Please design the plate that hangs a wheel's bearing housing and reducer from the arched carrier above the wheel. Measure from the axle's axis, seen from outboard: x along the robot to the right, y up.

The carrier lies against the outboard face. It has M6 threads at (±45, 85) and (±14, 90), 5 mm dowels at (±30, 89) standing 8 mm proud, and its top at y = 101. Against the inboard face sits an 80 mm round housing with a 52 mm pilot on the axle's axis. Four M6 x 55 screws enter from outboard, on a 68 circle at 60°, 150°, 240° and 330°. They pass the plate and 38 mm of housing into the reducer's threads, which are 14 deep.

The floor is 75 mm below the axle; stay 25 mm clear of it. The wheel brings up to 380 N upward, 230 N sideways at the floor and 20 N m of torque. Yearly need: 200.

Everything here lies in one plane, so a flat plate does the job: 12 mm 6061, laser cut to outline, with the fitted holes and counterbores milled afterwards.

The screw heads are sunk 6.5 mm, which leaves 5.5 mm of plate under them. A 55 mm screw then has 11.5 mm of thread in the reducer; with its head on the surface it would have only 5.

Round the axle the outline has a radius of 42, which leaves 2.5 mm outside the counterbores and 33 mm above the floor. It widens to 112 mm at y = 70, so the outer carrier screws at ±45 stand 11 mm from the edge, and it ends level with the carrier's top.

The 52 mm bore has a 0.5 mm lead-in on the side where the housing enters. The dowel holes are 5.03 mm, a sliding fit, so the dowels place the plate and the screws only clamp it.

The part in FreeCAD (millimetres):

```python
"""Gearbox plate."""

import math

import FreeCAD as App
import Part
from FreeCAD import Vector

CLEAR = {3: 3.4, 4: 4.5, 5: 5.5, 6: 6.6, 8: 9}  # ISO 273 clearance holes
LEAD_IN = 0.5
ARCH_TOP = 101
CARRIER_SCREWS = [(-45, 85), (-14, 90), (14, 90), (45, 85)]
CARRIER_DOWELS = [(-30, 89), (30, 89)]
DOWEL_D = 5
PLATE_T, PLATE_HALF, PLATE_WAIST, PLATE_R = 12, 56, 70, 42
HOUSING_PILOT = 52
HOUSING_PCD = 68
HOUSING_COUNTERBORE = (11, 6.5)
SLIP = 0.03
MOTOR_SLOPE = 15

sides = Part.makePolygon([
    Vector(PLATE_R, 0, 0),
    Vector(PLATE_HALF, PLATE_WAIST, 0),
    Vector(PLATE_HALF, ARCH_TOP, 0),
    Vector(-PLATE_HALF, ARCH_TOP, 0),
    Vector(-PLATE_HALF, PLATE_WAIST, 0),
    Vector(-PLATE_R, 0, 0),
])
round_end = Part.Arc(Vector(-PLATE_R, 0, 0), Vector(0, -PLATE_R, 0), Vector(PLATE_R, 0, 0)).toShape()
outline = Part.Wire(sides.Edges + [round_end])
plate = Part.Face(outline).extrude(Vector(0, 0, PLATE_T))

top_corners = [
    e for e in plate.Edges
    if e.CenterOfMass.y > ARCH_TOP - 0.01 and abs(e.CenterOfMass.x) > PLATE_HALF - 0.01
]
plate = plate.makeFillet(6, top_corners)

# Housing pilot, with its lead-in on the underside
holes = [
    Part.makeCylinder(HOUSING_PILOT / 2, PLATE_T),
    Part.makeCone(HOUSING_PILOT / 2 + LEAD_IN, HOUSING_PILOT / 2, LEAD_IN),
]

# Housing screws, counterbored from the top
bore_d, bore_depth = HOUSING_COUNTERBORE
for i in range(4):
    angle = math.radians(45 + MOTOR_SLOPE + i * 90)
    x = HOUSING_PCD / 2 * math.cos(angle)
    y = HOUSING_PCD / 2 * math.sin(angle)
    holes.append(Part.makeCylinder(CLEAR[6] / 2, PLATE_T, Vector(x, y, 0)))
    holes.append(Part.makeCylinder(bore_d / 2, bore_depth, Vector(x, y, PLATE_T - bore_depth)))

for x, y in CARRIER_SCREWS:
    holes.append(Part.makeCylinder(CLEAR[6] / 2, PLATE_T, Vector(x, y, 0)))
for x, y in CARRIER_DOWELS:
    holes.append(Part.makeCylinder((DOWEL_D + SLIP) / 2, PLATE_T, Vector(x, y, 0)))

result = plate.cut(holes).removeSplitter()
Part.show(result)
```
